Job: the load surface of an indoor carrier. It takes a 400 x 300 mm crate of 50 kg.

Neighbours, from the centre of the top face, x to the rear:
- Four 15 mm posts with M6 threads at (±172, ±211), screwed from above.
- Three steel stiffeners, 30 mm wide and 20 mm deep, run crosswise beneath it at x -172, 0 and 172.
- Separate rounded steel pieces close the four corners, radius 18 mm.
- A small housing on top, held from below by two screws of 2.9 mm at (124.8, -45.2) and (111.2, -20.8). Its lead needs a grommet for an 8 mm hole at (116.3, -34). It is 17 mm high and reaches forward to x 100.

Limits:
- The body below is 450 mm square; the deck shouldn't overhang it.
- A scanner looks out level, 50 mm below the top face; keep 8 mm clear.
- From the side, the stiffeners and the posts' spanner flats, 25 to 37 mm down, should be hidden.

Wiped daily. 50 a year.

Between stiffeners the sheet spans 142 mm. With the crate's 490 N spread evenly, a 1.5 mm sheet sees 490/(400 x 300) x 142²/8 over 1.5²/6, or 27 MPa. So 1.5 mm DC01 does, and it welds to the stiffeners and corner pieces. Laser cutting and four folds need no special tool.

To lie flat, the crate must stand crosswise and ahead of the housing: from the front edge to x 100 there are 325 mm for its 300. Set in the middle, it would rest on the housing.

The tray is 450 mm square, flush with the body. Its skirts are 38 mm deep: just enough to cover the spanner flats at 37 mm, and 12 mm clear of the scanner's beam. They also stiffen the edges.

Each skirt is 410 mm long and stops short of the rounded corners. Reliefs 2 mm wide at its ends let it fold without tearing the corner. The corner pieces are welded in there, and the whole deck is powder coated. Post holes are 6.6 mm and the housing's 3.4 mm.

CAD program (CadQuery, mm):

```python
"""Deck tray. Its top face lies at z = 0."""

import cadquery as cq

SHEET = 1.5
BEND_R = 1.5
RELIEF = 2  # width of a bend relief
CLEAR = {2.5: 2.9, 3: 3.4, 4: 4.5, 6: 6.6, 12: 13}  # clearance holes
GROMMET = {  # hole, panel, bore, flange, flange thickness
    "small": (8, 1.5, 5, 12, 1.8),
    "floor": (20, 2, 15, 25, 2),
    "lidar": (30, 1.5, 24, 37, 2.2),
}


def corners(x, y, at=(0, 0)):
    """Four places, x and y to either side of a middle."""
    return [(at[0] + i * x, at[1] + k * y) for i in (-1, 1) for k in (-1, 1)]


BODY = 450
DECK_TOP, SKIRT, DECK_R = 369, 38, 18
POST_X = 172
POST_Y = 211
POSTS = corners(POST_X, POST_Y)  # one under each deck screw
ANTENNA_AT, ANTENNA_YAW = (118, -33), -61
ANTENNA_SCREW_X, ANTENNA_LEAD_Y = 14, -2
ANTENNA_PLACE = cq.Location((*ANTENNA_AT, DECK_TOP), (0, 0, 1), ANTENNA_YAW)
ANTENNA_SCREWS = [(-ANTENNA_SCREW_X, 0), (ANTENNA_SCREW_X, 0)]


def on_deck(x, y):
    """Where a place in the antenna housing lies on the deck."""
    point = (ANTENNA_PLACE * cq.Location((x, y, 0))).toTuple()[0]
    return point[0], point[1]


DECK_FLANGE_L = BODY - 2 * DECK_R - 2 * RELIEF
DECK_RELIEF_DEPTH = SHEET + BEND_R + RELIEF
DECK_HOLES = [(POSTS, CLEAR[6]), ([on_deck(*at) for at in ANTENNA_SCREWS], CLEAR[3]), ([on_deck(0, ANTENNA_LEAD_Y)], GROMMET["small"][0])]


def deck_top():
    """The flat of the deck, up to where its bends begin."""
    reliefs = DECK_FLANGE_L + RELIEF
    top = (
        cq.Workplane("XY")
        .rect(BODY, BODY)
        .extrude(-SHEET)
        .edges("|Z")
        .fillet(DECK_R)
    )
    tools = (
        cq.Workplane("XY")
        .polarArray(BODY / 2, 0, 360, 4)
        .rect(2 * (SHEET + BEND_R), DECK_FLANGE_L)
        .extrude(-SHEET)
    )
    top = top.cut(tools)
    # bend reliefs
    for spacing, angle in [((BODY, reliefs), 0), ((reliefs, BODY), 90)]:
        slots = (
            cq.Workplane("XY")
            .rarray(*spacing, 2, 2)
            .slot2D(2 * DECK_RELIEF_DEPTH, RELIEF, angle)
            .extrude(-SHEET)
        )
        top = top.cut(slots)
    for places, d in DECK_HOLES:
        top = top.cut(cq.Workplane("XY").pushPoints(places).circle(d / 2).extrude(-SHEET))
    return top


bend = BODY / 2 - SHEET - BEND_R
skirt = (
    cq.Workplane("XZ")
    .moveTo(bend - RELIEF, 0)
    .lineTo(bend, 0)
    .tangentArcPoint((BODY / 2, -SHEET - BEND_R), relative=False)
    .lineTo(BODY / 2, -SKIRT)
    .lineTo(BODY / 2 - SHEET, -SKIRT)
    .lineTo(BODY / 2 - SHEET, -SHEET - BEND_R)
    .tangentArcPoint((bend, -SHEET), relative=False)
    .lineTo(bend - RELIEF, -SHEET)
    .close()
    .extrude(DECK_FLANGE_L / 2, both=True)
)

tray = deck_top()
for angle in range(0, 360, 90):
    tray = tray.union(skirt.rotate((0, 0, 0), (0, 0, 1), angle))

result = tray
```
